Leaf springs in the robot's suspension press on plastic rollers. Design one pin that carries the roller in all four places; that makes 400 a year.

Datum: the back face of a 10 mm aluminium plate with a 14 mm reamed hole. An M6 screw can enter from the back. Its head bears on a 3 mm aluminium sheet with a 6.6 mm hole, which lies behind the plate at the long rollers, and on a washer 18 mm across and 1.6 mm thick at the short ones. The rollers have a 14.1 mm bore, are 20 mm outside, and must turn freely.
- Two places: a roller 57.6 mm long, ending at 69.8 mm. The spring presses with 0.35 kN at 57 mm.
- Two places: a roller 49.6 mm long, then a rubber sleeve with a 14.04 mm bore, glued on from 62 to 75 mm. The springs press with 0.7 kN at 35 mm. An arm strikes the sleeve at 70 mm; allow 1 kN with shock.

A wheel turns 78 mm from the datum. Road spray reaches everything.

The arm's blow on the sleeve sizes the pin. 1 kN acts 58 mm outside the collar, and the springs' 0.7 kN, 23 mm outside it, can press the same way. At the collar the section is 14 mm across and hollowed by the M6 thread: (58,000 + 16,100) / 260 mm³ = 285 MPa. Tempered 42CrMo4 yields at about 750, so 14 mm is ample and the rollers can stay small. The pin is turned from bar and zinc-plated against spray, with the press seat masked.

The seat is 14.04 mm, a press fit in the plate. A collar, 20 mm across and 2 mm thick, stops against the plate's front. The pin's foot ends 0.3 mm short of the back face, so the M6 screw pulls collar and plate together.

Beyond the collar the pin is 13.98 mm and runs to 75 mm, 3 mm short of the wheel. A 12 mm groove at 70 mm takes an E-clip, which holds the long roller. Where the sleeve is glued on, it covers the groove and holds the short one.

The model, in build123d:

```python
"""Roller stud."""

from build123d import *

Z = Vector(0, 0, 1)
PITCH = {3: 0.5, 4: 0.7, 5: 0.8, 6: 1.0, 8: 1.25}
PLATE = 10
ARM_X = 267
REAR_ARM_X = 202
STUD_D = 14
CLIP_AT, CLIP_GROOVE, CLIP_T = 70, 12, 1.3  # DIN 6799


def shape(points):
    """A sketch through (x, y) corners; a third number rounds that corner."""
    with BuildSketch() as sketch:
        with BuildLine():
            Polyline(*[p[:2] for p in points], close=True)
        make_face()
        for x, y, radius in (p for p in points if len(p) > 2):
            fillet(sketch.vertices().sort_by_distance((x, y, 0))[0], radius)
    return sketch.sketch


def turned(profile, mode=Mode.ADD):
    """Revolves (radius, z) corners about z."""
    revolve(Plane.XZ * shape(profile), Axis.Z, mode=mode)


def posts(points, d, length, way=Z, mode=Mode.ADD):
    with Locations(*[Plane(Vector(*p), z_dir=way).location for p in points]):
        Cylinder(d / 2, length, align=(Align.CENTER, Align.CENTER, Align.MIN), mode=mode)


def holes(points, d, depth, way=Z):
    posts(points, d, depth, way, Mode.SUBTRACT)


def tapped(points, m, depth, way=Z):
    """Blind threads, with the core hole three pitches deeper."""
    holes(points, m, depth, way)
    holes(points, m - PITCH[m], depth + 3 * PITCH[m], way)


def tube(bore, outside, start, end, mode=Mode.ADD):
    turned([(bore / 2, start), (outside / 2, start), (outside / 2, end), (bore / 2, end)], mode)


STUD_PROFILE = [(0, 0.3), (6.5, 0.3), (7.02, 1), (7.02, PLATE), (10, PLATE), (10, PLATE + 2), (6.99, PLATE + 2), (6.99, ARM_X - REAR_ARM_X + PLATE - 1), (6, ARM_X - REAR_ARM_X + PLATE), (0, ARM_X - REAR_ARM_X + PLATE)]

with BuildPart() as stud:
    turned(STUD_PROFILE)
    tube(CLIP_GROOVE, STUD_D + 1, CLIP_AT, CLIP_AT + CLIP_T + 0.1, Mode.SUBTRACT)
    tapped([(0, 0, STUD_PROFILE[0][1])], 6, 12)

result = stud.part
```
